This is the front part of a pool cleaner's outer hood (30,000 a year), seen by the buyer and left in the sun; it also holds the lid's latch against a 50 N pull and leaves room for a hand behind the carrying handle. Take y rearward from the machine's middle and z up from the floor: the deck follows z = 233 + 0.155y round an opening whose front edge is at y −129, where the lid's wall ends 14.3 mm above the deck, and the rear hood of 2.8 mm skin meets this one at y −97, z 148, on a seam leaning forward 0.345 mm per mm of height. The latch pivots at y −132, z 251, and its 40 mm wide hook comes up under z 211 with its tip at y −135.1, on a paddle up to 71 mm wide that hangs down to z 198; 4.2 mm handle screws pass at x ±104, y −147 and x ±116, y −133, 3.5 mm screws come up from a flange at z 148.5 at x ±45, y −156.5, a 20.5 mm cable sleeve stands at x −130, y −192 up to z 182, the brushes reach z 88, and the tracks, from x ±151 outward, reach z 136. At mid-width the handle lies between y −205 and y −190.

Sunlight points to ASA, and the curved skin to injection moulding, with a wall of 2.8 mm.

A hollow in the front leads the fingers up behind the handle. The handle's screws only pass through, in 4.8 mm holes, so the lifting load stays out of this skin. Two 7 mm bosses take the screws from the flange.

The latch's catch is 44 mm wide and overlaps the hook by 3.4 mm. Its underside is square to the line from the pivot, so a pull on the lid does not push the hook off; a sloping top lets the hook ride over. It sits in a trough that drains forward.

Round the opening stands a 14 mm upstand, 0.3 mm short of the lid's wall. A 1.8 mm tongue along the seam carries the rear hood's edge and keeps the two flush. The hem is at z 90 over the brushes and rises at the sides over the tracks. A notch clears the cable sleeve.

The part in CadQuery (millimetres):

```python
"""Nose. The grey hood ahead of the seam, with the scoop, the latch's catch and a notch for the cable."""

import cadquery as cq
from math import acos, atan2, cos, pi, radians, sin, tan

DRAFT = tan(radians(1))
LOW_DRAFT = tan(radians(0.6))  # ribs, bores and deep hidden walls
SIDES = (1, -1)  # left (+X) and right
POLE_Y = -30
SEAT_Z, SEAT_SLOPE = 233, 0.155  # the sloping plane on which the lid shuts
RIM = (175, 175, 171, 165, 160, 162, 177, 204, 213, 207)
WAIST = (174, 180, 199, 222, 209, 191, 186, 191, 211, 245, 255, 236, 229)
SHOULDER_Z = (124, 127, 137, 156, 171, 174, 177, 178, 178, 176, 176, 178, 180)
HOLLOW = (0, 0, 0, 2, 6, 5, 2, 0, 0, 0, 0, 0, 0)  # of the flank between shoulder and rim
WAIST_Z, SKIRT_LEAN, SKIN_WALL = 148, 0.08, 2.8
NOSE_HEM = [(110, 90, 40), (173, 147, 15)]  # x, z, radius
SCOOP_Y, SCOOP_FULLNESS = -215, 2.7
SCOOP = [(124, 60, 5), (128, 74, 18), (138, 91, 32), (152, 108, 44), (169, 120, 55), (187, 126, 66), (207, 127, 73), (235, 128, 78)]  # z, half width, depth
BADGE = [(0, 108), (38, 110, 60), (59, 118, 16), (62, 134, 5), (0, 133)]
SEAM_Y, SEAM_LEAN, SEAM_GAP = -97, 0.345, 0.3  # between nose and rear hood
OPENING = [(0, -129), (124, -129, 36), (124, 80, 30), (92, 128, 30), (0, 128)]
COAMING, COVE = 14, 1.2  # its height, and the radius of the hood's inside corners
HANDLE_SCREWS = [(s * x, y) for s in SIDES for x, y in ((104, -147), (116, -133))]  # they pass through the nose's deck into the handle
NOSE_SCREWS = [(s * 45, -156.5) for s in SIDES]  # from below, through the flange at z 148.5
LATCH_Y = -132
LATCH_Z = 251
CATCH_Y, CATCH_Z, CATCH_HALF, CATCH_LAP = -136.8, 211, 20, 3.4
NICHE_X, NICHE_Y, NICHE_Z = 37, -134.5, 195.5
RELIEF_X = -130
RELIEF_Y = -192
TUB_TOP = 146
TUB_WALL = 2.5


def corners(points, grow=0):
    """A counter-clockwise outline of (x, y) or (x, y, radius), moved outward by grow."""
    moved = []
    for a, b, c in zip([points[-1], *points], points, [*points[1:], points[0]]):
        before, p, after = (cq.Vector(*q[:2]) for q in (a, b, c))
        u, v = (p - before).normalized(), (after - p).normalized()
        turn = u.cross(v).z
        if abs(turn) > 1e-9:
            radius = max(b[2] + grow * (1 if turn > 0 else -1), 0.3) if len(b) > 2 else 0
            moved.append((p + cq.Vector(u.y + v.y, -u.x - v.x) * (grow / (1 + u.dot(v))), u, v, radius))
    return moved


def outline(sketch, points, grow=0):
    """Draws the outline, with its rounded corners, on a workplane."""
    for k, (p, u, v, radius) in enumerate(corners(points, grow)):
        half = acos(u.dot(v)) / 2
        a = p - u * (radius * tan(half))
        sketch = sketch.lineTo(a.x, a.y) if k else sketch.moveTo(a.x, a.y)
        if radius:
            m = p + (v - u).normalized() * (radius * (1 / cos(half) - 1))
            b = p + v * (radius * tan(half))
            sketch = sketch.threePointArc((m.x, m.y), (b.x, b.y))
    return sketch.close()


def both_sides(half):
    """The whole outline from its +X half."""
    return [*half, *((-p[0], *p[1:]) for p in half[::-1] if p[0])]


def oblong(x0, x1, y0, y1, radius=0):
    return [(x, y, radius)[: 3 if radius else 2] for x, y in ((x0, y0), (x1, y0), (x1, y1), (x0, y1))]


def prism(points, z0, z1, grow=0, draft=0, on="XY"):
    """An outline drawn from z0 to z1. With draft it narrows on the way."""
    first = outline(cq.Workplane(on).workplane(offset=z0), points, grow)
    if not draft:
        return first.extrude(z1 - z0)
    return outline(first.workplane(offset=z1 - z0), points, grow - draft * abs(z1 - z0)).loft(ruled=True)


def post(x, y, z0, z1, d, draft=0):
    """A round pin from z0 to z1, d across at z1; with draft it is wider at z0."""
    foot, way, height = cq.Vector(x, y, z0), cq.Vector(0, 0, 1 if z1 > z0 else -1), abs(z1 - z0)
    if draft:
        return cq.Workplane(obj=cq.Solid.makeCone(d / 2 + draft * height, d / 2, height, foot, way))
    return cq.Workplane(obj=cq.Solid.makeCylinder(d / 2, height, foot, way))


def pilot(x, y, mouth, floor, screw):
    """The cored hole for a thread-forming screw."""
    return post(x, y, mouth, floor, 0.8 * screw - 2 * LOW_DRAFT * abs(floor - mouth), LOW_DRAFT)


def b_spline(controls, u):
    k = min(int(u), len(controls) - 4)
    t = u - k
    weights = ((1 - t) ** 3, 3 * t**3 - 6 * t * t + 4, -3 * t**3 + 3 * t * t + 3 * t + 1, t**3)
    return sum((c * (w / 6) for c, w in zip(controls[k : k + 4], weights)), cq.Vector())


def ring_controls(radii, heights=None):
    half = [cq.Vector(r * sin(pi * k / (len(radii) - 1)), POLE_Y - r * cos(pi * k / (len(radii) - 1)), heights[k] if heights else 0) for k, r in enumerate(radii)]
    through = controls = half + [cq.Vector(-p.x, p.y, p.z) for p in half[-2:0:-1]]
    for _ in range(25):
        controls = [(p * 6 - controls[k - 1] - controls[(k + 1) % len(through)]) * 0.25 for k, p in enumerate(through)]
    return [controls[-1], *controls, *controls[:2]]


RIM_RING = ring_controls(RIM)
SHOULDER_RING = ring_controls(WAIST, SHOULDER_Z)
HOLLOW_RING = ring_controls(WAIST, HOLLOW)


def ring(controls, angle):
    """The point of a smooth, symmetric outline at an angle from the nose."""
    return b_spline(controls, angle % 360 / 360 * (len(controls) - 3))


def closed_curve(points):
    return cq.Wire.assembleEdges([cq.Edge.makeSpline(points, periodic=True, parameters=list(range(len(points) + 1)))])


def seat(y, over=0):
    return SEAT_Z + SEAT_SLOPE * y + over


def above(z, slope):
    """All that lies over a plane that rises toward the tail."""
    return prism([(-300, z - 300 * slope), (300, z + 300 * slope), (300, 420), (-300, 420)], -300, 300, on="YZ")


def over_seat(over):
    return above(seat(0, over), SEAT_SLOPE)


def ahead_of_seam(shift):
    return prism([(-320, 0), (SEAM_Y + shift + SEAM_LEAN * WAIST_Z, 0), (SEAM_Y + shift - SEAM_LEAN * (400 - WAIST_Z), 400), (-320, 400)], -320, 320, on="YZ")


def under_hem(hem, lift=0):
    return prism(both_sides([(300, 0), (300, hem[1][1] + lift), *((x, z + lift, r) for x, z, r in hem[::-1])]), -300, 300, on="XZ")


def flank(angle, u):
    """A point of the skin: u runs from 0 under the hem, over the shoulder, to 6 just over the lid's seat."""
    waist, rim = ring(SHOULDER_RING, angle), ring(RIM_RING, angle)
    out = cq.Vector(waist.x, waist.y - POLE_Y).normalized()
    skirt = lambda z: cq.Vector(waist.x, waist.y, z) + out * (SKIRT_LEAN * (WAIST_Z - z))
    rim = rim - out * (0.5 + 7 * max(cos(radians(angle)), 0) ** 10)
    rim = cq.Vector(rim.x, rim.y, seat(rim.y))
    shoulder = skirt(waist.z)
    way = rim - shoulder
    top = rim + way * (3 / (way.z - SEAT_SLOPE * way.y))
    bend = shoulder + way * 0.6 - out * ring(HOLLOW_RING, angle).z
    middle = (waist.z + 62) / 2
    controls = [skirt(160 - middle), skirt(80), skirt(middle), skirt(waist.z - 11), shoulder, shoulder + way.normalized() * 12, bend, top, top * 2 - bend]
    return b_spline(controls, u)


def skin(inset):
    rings, levels = [], [k / 4 for k in range(25)]
    for u in levels:
        points = []
        for k in range(48):
            angle = 180 + 7.5 * k
            normal = (flank(angle + 0.5, u) - flank(angle - 0.5, u)).cross(flank(angle, u + 0.01) - flank(angle, u - 0.01)).normalized()
            level = cq.Vector(normal.x, normal.y)
            p = flank(angle, u) - level * (inset / level.dot(level))
            points.append(cq.Vector(p.x, p.y, seat(p.y, 3)) if u == levels[-1] else p)
        rings.append(closed_curve(points))
    return cq.Workplane(obj=cq.Solid.makeLoft(rings))


def scoop(grow):
    """The hollow in the nose that leads the hand up behind the handle."""
    rows, rings = [cq.Vector(*row) for row in SCOOP], []
    rows = [rows[0] * 2 - rows[1], *rows, rows[-1] * 2 - rows[-2]]
    full = lambda v: abs(v) ** (2 / SCOOP_FULLNESS) * (1 if v > 0 else -1)
    turns = [2 * pi * (j + 0.5) / 20 for j in range(20)]
    for k in range(22):
        row = b_spline(rows, k / 3)
        rate = b_spline(rows, k / 3 + 0.01) - row
        z, half, depth = row.toTuple()
        lean = atan2(rate.z, rate.x)
        rings.append(closed_curve([cq.Vector((half + grow * cos(lean)) * full(sin(t)), SCOOP_Y - (depth + grow * cos(lean)) * full(cos(t)), z - grow * sin(lean)) for t in turns]))
    return cq.Workplane(obj=cq.Solid.makeLoft(rings))


def relief_notch(grow):
    return prism(oblong(RELIEF_X - 15, RELIEF_X + 14, RELIEF_Y - 40, RELIEF_Y + 13, 12), 80, 200, grow, -DRAFT)


def hood_body(inset):
    """The hood up to the lid's seat. Inside, a radius joins deck and skin."""
    body = skin(inset).cut(over_seat(-inset))
    if inset == SKIN_WALL:
        body = body.faces(">Z").edges().fillet(COVE)
    return body


def nose_body(inset):
    return hood_body(inset).intersect(ahead_of_seam(-SEAM_GAP / 2 + inset)).cut(scoop(inset))


def opening(grow, draft=0):
    return prism(both_sides(OPENING), 195, 300, grow, draft)


def coaming():
    """The upstand round the opening, on which the lid's inner wall shuts."""
    upstand = opening(3.6, LOW_DRAFT).intersect(over_seat(-1)).cut(over_seat(COAMING))
    upstand = upstand.union(opening(5).intersect(over_seat(-1)).cut(over_seat(0)))
    foot = [edge for face in upstand.faces().vals() for wire in face.innerWires() for edge in wire.Edges()]
    return upstand.newObject(foot).fillet(COVE)


def on_lip(e):
    """Whether an edge is the scoop's lip."""
    middle = e.positionAt(0.5)
    return e.Length() > 100 and abs(middle.x) < 110 and SCOOP[0][0] < e.BoundingBox().zmin < SCOOP[2][0] and middle.y < -180


def nose_outside():
    """The nose as a solid, with the scoop's lip rounded."""
    return nose_body(0).edges().filter(on_lip).fillet(4)


def badge(outside):
    """The fine groove round the patch on the scoop's lip."""
    line = prism(both_sides(BADGE), 180, 220, 0.45, on="XZ").cut(prism(both_sides(BADGE), 180, 220, -0.45, on="XZ"))
    return line.cut(outside.translate((0, 0.5, 0)))


def catch_face(y, gap=0):
    """The latch bears square to the line from its pivot."""
    return CATCH_Z + gap - (y - CATCH_Y) * (LATCH_Y - CATCH_Y) / (LATCH_Z - CATCH_Z)


def niche(grow):
    """The recess in which the latch's paddle hangs: a round trough that drains forward."""
    slope = cq.Plane(origin=(0, NICHE_Y, NICHE_Z), xDir=(1, 0, 0), normal=(0, -1, -0.2))
    trough = prism(oblong(-NICHE_X - 1, NICHE_X + 1, 0, 70, 12), -10, 70, grow, on=slope)
    return prism(oblong(-NICHE_X, NICHE_X, -190, NICHE_Y, 4), NICHE_Z - 15, 230, grow - 0.2, -LOW_DRAFT).intersect(trough)


def seam_lap():
    """A tongue along the seam, on which the rear hood's edge lies."""
    strip = ahead_of_seam(5).cut(ahead_of_seam(-5)).intersect(above(WAIST_Z + 6, 0))
    root = skin(SKIN_WALL / 2).intersect(strip).intersect(ahead_of_seam(-SEAM_GAP / 2)).cut(over_seat(-SKIN_WALL / 2))
    tongue = skin(SKIN_WALL + 0.2).intersect(strip).cut(over_seat(-8))
    return root.union(tongue).cut(skin(SKIN_WALL + 2))


flange = TUB_TOP + TUB_WALL
outside = nose_outside()
within = nose_body(1)  # trims what stands inside the skin

nose = outside.cut(badge(outside)).cut(nose_body(SKIN_WALL)).cut(under_hem(NOSE_HEM))
low = cq.Workplane("XY").box(300, 300, 128, centered=False).translate((-300, -300, 0))
nose = nose.union(relief_notch(2.4).intersect(within).cut(low))
nose = nose.union(niche(SKIN_WALL).intersect(within))
for x, y in NOSE_SCREWS:
    nose = nose.union(post(x, y, 200, flange, 7, LOW_DRAFT).intersect(within))
nose = nose.union(coaming().intersect(ahead_of_seam(-SEAM_GAP / 2)))
nose = nose.union(seam_lap())
nose = nose.cut(niche(0)).cut(opening(0, -LOW_DRAFT)).cut(relief_notch(0))

# the catch, with a lead-in on top
tip, root = CATCH_Y - CATCH_LAP / 2, NICHE_Y + 2.4
catch = [(root, catch_face(root)), (root, CATCH_Z + 3.2), (tip + 2, CATCH_Z + 3), (tip, catch_face(tip, 0.8)), (tip, catch_face(tip))]
nose = nose.union(prism(catch, -CATCH_HALF - 2, CATCH_HALF + 2, on="YZ"))

for x, y in HANDLE_SCREWS:
    nose = nose.cut(post(x, y, seat(y) - 6, seat(y) + 3, 4.8))
for x, y in NOSE_SCREWS:
    nose = nose.cut(pilot(x, y, flange, flange + 21, 3.5))

result = nose
```
